Where a 6 mm rod, turned to 5.92, leaves a small air cylinder, a cover has to guide it, seal it and hold the end-of-stroke bumper. From the body's front face the hole is 14 mm wide to a depth of 9.8 and 12 mm beyond, with a circlip groove from 1.8 to 2.9 and a 1.8 mm air drilling centred at 20.5; the cover takes a 6 x 10 x 3.4 rod seal, a 10 x 1 O-ring and a TPU ring 9.8 mm across and 2.3 thick, with a 10.3 mm lip 0.9 high at its base, whose face must stand at 20.0. It sees oil-free air at up to 1.2 MPa, 102 N of it pushing outward, and 3,000 are needed a year.

One turned piece does all three jobs. 6061-T6 is hard anodised so that the rod can run directly in its bore, 8.9 mm long between seal and bumper, without a separate bush.

The 13.8 mm flange fills the space from circlip to shoulder, 6.9 mm, and the 11.92 mm spigot centres the cover. Spigot, rod bore and O-ring groove are cut in one chucking, so the rod lines up with the cylinder. The groove is 10.4 mm across, which squeezes the 1 mm cord by a fifth.

The rod seal's groove is closed, 10 mm across and 3.8 long. The seal is folded through an 8 mm opening and springs out, which saves a second piece to retain it.

At the inner end a 9.6 mm seat, 1.6 deep, holds the bumper, with an undercut for its lip. The cover ends at 19.3 mm, so it stops short of the air drilling.

The part in build123d (millimetres):

```python
"""Front cover. z = 0 is its outer face, 2.9 mm in from the body's front face; z runs into the cylinder."""

import math
from build123d import *

COATED_PLAY = 0.08  # off rods and spigots, with room for the hard anodising and the chrome
BARB = 0.35
BARB_ROOM = 0.1
LEAD = 0.3
POINT = 140  # drill point angle
BORE = 12
MOUTH_D = 14
FRONT_MOUTH = 9.8
RELIEF_D = 13
RING_GROOVE_W = 1.1
FRONT_RING = 1.8
FRONT_COVER_X = FRONT_RING + RING_GROOVE_W
FRONT_SPIGOT_D = BORE - COATED_PLAY
COVER_FLANGE_D = MOUTH_D - 0.2
FRONT_COVER_L, FRONT_FLANGE = 16.4, FRONT_MOUTH - FRONT_COVER_X
ORING_CORD = 1
ORING_GROOVE_W = 1.4
FRONT_GROOVE_D, REAR_GROOVE_D = (d - 2 * 0.8 * ORING_CORD for d in (BORE, RELIEF_D))  # the O-rings are squeezed by a fifth
FRONT_ORING = 11.9
GLAND_Z, GLAND_L, GLAND_D, GLAND_LIP_D = 1.8, 3.8, 10, 8  # the rod seal is folded through the lip and springs out into its groove
BUMPER_D = 9.6
BUMPER_SEAT = 1.6
BUMPER_LIP = 0.9
ROD_D = 6
UNDER = (Align.CENTER, Align.CENTER, Align.MAX)
UP = (0, 0, 1)
DOWN = (0, 0, -1)


def facing(way, points):
    """Places for holes in a face that looks that way."""
    return Locations(*[Plane(p, z_dir=way).location for p in points])


def point_length(d):
    return d / 2 / math.tan(math.radians(POINT / 2))


def hole(d, depth, lead=0.0, pointed=False):
    Cylinder(d / 2, depth, align=UNDER, mode=Mode.SUBTRACT)
    if lead:
        Cone(d / 2, d / 2 + lead, lead, align=UNDER, mode=Mode.SUBTRACT)
    if pointed:
        with Locations((0, 0, -depth)):
            Cone(0, d / 2, point_length(d), align=UNDER, mode=Mode.SUBTRACT)


def half_section(*points):
    """The outline (radius, z) of a round piece."""
    with BuildSketch(Plane.XZ) as outline:
        Polygon(*points, align=None)
    return outline.sketch


def groove(inner, outer, z, width):
    return half_section((inner / 2, z), (outer / 2, z), (outer / 2, z + width), (inner / 2, z + width))


def barb_room(d):
    """The diameter of the groove that takes the barb of a plug in that hole."""
    return d + 2 * BARB + BARB_ROOM


flange, spigot, bore = COVER_FLANGE_D / 2, FRONT_SPIGOT_D / 2, ROD_D / 2
with BuildPart() as cover:
    revolve(half_section((bore, 0), (flange - LEAD, 0), (flange, LEAD), (flange, FRONT_FLANGE - LEAD), (flange - LEAD, FRONT_FLANGE), (spigot, FRONT_FLANGE),
                         (spigot, FRONT_COVER_L - LEAD), (spigot - LEAD, FRONT_COVER_L), (bore, FRONT_COVER_L)), Axis.Z)
    revolve(groove(FRONT_GROOVE_D, MOUTH_D, FRONT_ORING - ORING_GROOVE_W / 2, ORING_GROOVE_W), Axis.Z, mode=Mode.SUBTRACT)
    revolve(groove(0, GLAND_D, GLAND_Z, GLAND_L), Axis.Z, mode=Mode.SUBTRACT)
    with facing(DOWN, [(0, 0, 0)]):
        hole(GLAND_LIP_D, GLAND_Z, LEAD)
    with facing(UP, [(0, 0, FRONT_COVER_L)]):
        hole(BUMPER_D, BUMPER_SEAT)
    revolve(groove(0, barb_room(BUMPER_D), FRONT_COVER_L - BUMPER_SEAT, BUMPER_LIP + BARB_ROOM), Axis.Z, mode=Mode.SUBTRACT)
    with facing(UP, [(0, 0, FRONT_COVER_L - BUMPER_SEAT)]):
        hole(ROD_D, 1, LEAD)

result = cover.part
```
